The upper half of a square vacuum chamber, 305 wide and 457 deep inside, meets a matching lower half 152.5 below its roof and a back plate at its rear end. Its front edge is the sealing rim, which a door presses into a silicone gasket, and full vacuum puts 0.1013 MPa on its walls at about 200 °C, with a factor of 1.5 wanted against yield. Measured from the rim, outside stiffeners hold the walls at 20 to 25, 164 to 170 and 310 to 316, a gauge pipe with a 32 mm spigot enters the middle of the roof at 66, and shelf rails are joined to the side walls 30 above the lower edge; samples give off vapours inside, it is wiped with alcohol, and the yearly need is 400.

Vacuum, heat and sample vapours call for a weldable, corrosion-resistant sheet, so this is stainless 304, laser cut, bent, TIG welded and passivated.

One U-shaped piece makes the roof and both half walls. The joint with the lower half then runs along the middle of each side, and the bent corners have no seams.

The wall is 3.42 thick. The longest bay between stiffeners is 141, where the stress is about 0.5 x 0.1013 x 141² / 3.42² = 86 MPa. Yield at 200 °C is about 140, which gives a factor of 1.6.

Welding pulls the front edge out of plane, so the blank is left long there and the rim is faced afterwards. Both its edges are then rounded R1.2. That leaves a flat of 1.0, narrow enough to press into the gasket and with no corner to cut it.

The pipe hole is 32.2, which lets the spigot drop in and leaves only 0.1 all round for the weld to close.

The part in build123d (millimetres):

```python
"""Chamber top."""

from build123d import *

BORE, DEPTH, WALL, WALL_R, RIM_Y, RIM_R = 305, 457, 3.42, 5, 20, 1.2
OUT = BORE / 2 + WALL
RISER_Y = 86
RISER_SPIGOT = 32


def folded(points, t, r=None):
    """Section of a bent sheet or bar, about its middle line."""
    with BuildSketch() as section:
        with BuildLine():
            FilletPolyline(*points, radius=(r or t) + t / 2)
        trace(line_width=t)
    return section.sketch


stock = 0
holes = [(RISER_Y - RIM_Y, RISER_SPIGOT + 0.2)]
stock = stock

mid = OUT - WALL / 2
with BuildPart() as half:
    with BuildSketch(Plane.XZ.offset(stock)):
        add(folded([(-mid, 0), (-mid, mid), (mid, mid), (mid, 0)], WALL, WALL_R))
    extrude(amount=-DEPTH - stock)
    if not stock:
        fillet(half.edges().group_by(Axis.Y)[0].filter_by_position(Axis.Z, WALL, OUT + WALL), RIM_R)
    for y, d in holes:
        with Locations((0, y, OUT)):
            Hole(d / 2)

result = half.part
```
